We need a holder for the gauge that finds the zero of a robot's turning column. Measure from the turning axis, x to the rear, z up from the base's sole.

The gauge is an M8 cartridge with 8 mm of thread. It points up at x 252, y -84, with its seat at z 368, which is 16 mm below a notched pin on the column. The holder stands on a machined land at z 238, x 184 to 200, y -104 to -64. The land has two M6 threads, 12 mm deep, at x 192, y -95 and -73.

A sheet drum of 230 mm outside radius stands between land and gauge. It is cut away there up to z 250; above that, stay outside it. The column's underside turns at z 386.

The only loads are the feeler's spring and knocks from tools, in a dusty welding shop. Quantity: 1,000 a year.

The gauge has to stay where it was set, so the holder should be one stiff piece with no joint to slip. I bend it from 6 mm S235 as a Z, 40 mm wide.

The foot lies on the land and runs out through the drum's cutout, between z 238 and 244. The leg rises at x 232 to 238. Its nearest corner is 241 mm from the axis, so it passes the drum with about 10 mm to spare. The top turns outward with its underside at z 368, which is the cartridge's seat.

The thickness also makes the thread: 6 mm holds nearly five turns of M8, where 3 mm would hold barely two and a half. No nut is needed. The arm ends 12 mm beyond the gauge, and its corners are rounded at 8 mm. Two 6.6 mm holes take the foot's screws. The sheet is laser-cut with the foot's holes only, and bent twice. The gauge's hole is drilled 6.8 mm and tapped after that: its edge is just 4.6 mm from the upper bend, which would pull a laser-cut hole out of round. Then the piece is painted, with the thread, the cartridge's seat and the foot's two faces masked, since paint there would clog the thread and let the gauge settle.

The model, in CadQuery:

```python
"""Gauge bracket. Stands on the base's machined land and holds the zeroing gauge under the turning column."""

import cadquery as cq

CLEAR = {3: 3.4, 4: 4.5, 5: 5.5, 6: 6.6, 8: 9, 10: 11, 12: 13.5, 20: 22}
GAUGE_THREAD = 8
GAUGE_REACH = 16
A1_GAUGE, GAUGE_BRACKET = (252, -84), (40, 6, 238)  # its place; wide, thick, upright leg
PORTAL_X = 200
PORTAL_T = 16
PORTAL_TOP = 236
DISC_Z = 386

GAUGE_FOOT, GAUGE_FOOT_SCREWS = (PORTAL_X - PORTAL_T / 2, A1_GAUGE[1], PORTAL_TOP + 2), ((0, -11), (0, 11))
A1_GAUGE_TAP = (*A1_GAUGE, DISC_Z - 2 - GAUGE_REACH)

w, t, leg = GAUGE_BRACKET
toe, high = leg - 2 * t - GAUGE_FOOT[0], A1_GAUGE_TAP[2] - GAUGE_FOOT[2] - 3 * t
reach = A1_GAUGE[0] - leg - t + 12
tip = toe + 3 * t + reach

# The folded sheet, seen from the side: foot, upright and gauge flange
bracket = (
    cq.Workplane("XZ", origin=GAUGE_FOOT)
    .moveTo(-10, 0)
    .lineTo(toe, 0)
    .tangentArcPoint((toe + 2 * t, 2 * t), relative=False)
    .lineTo(toe + 2 * t, 2 * t + high)
    .tangentArcPoint((toe + 3 * t, 3 * t + high), relative=False)
    .lineTo(tip, 3 * t + high)
    .lineTo(tip, 4 * t + high)
    .lineTo(toe + 3 * t, 4 * t + high)
    .tangentArcPoint((toe + t, 2 * t + high), relative=False)
    .lineTo(toe + t, 2 * t)
    .tangentArcPoint((toe, t), relative=False)
    .lineTo(-10, t)
    .close()
    .extrude(w / 2, both=True)
    .edges("|Z and >X")
    .fillet(8)
)

foot_holes = (
    cq.Workplane("XY", origin=GAUGE_FOOT)
    .pushPoints(GAUGE_FOOT_SCREWS)
    .circle(CLEAR[6] / 2)
    .extrude(t)
)
gauge_hole = cq.Workplane("XY", origin=A1_GAUGE_TAP).circle(GAUGE_THREAD / 2).extrude(t)

result = bracket.cut(foot_holes).cut(gauge_hole)
```
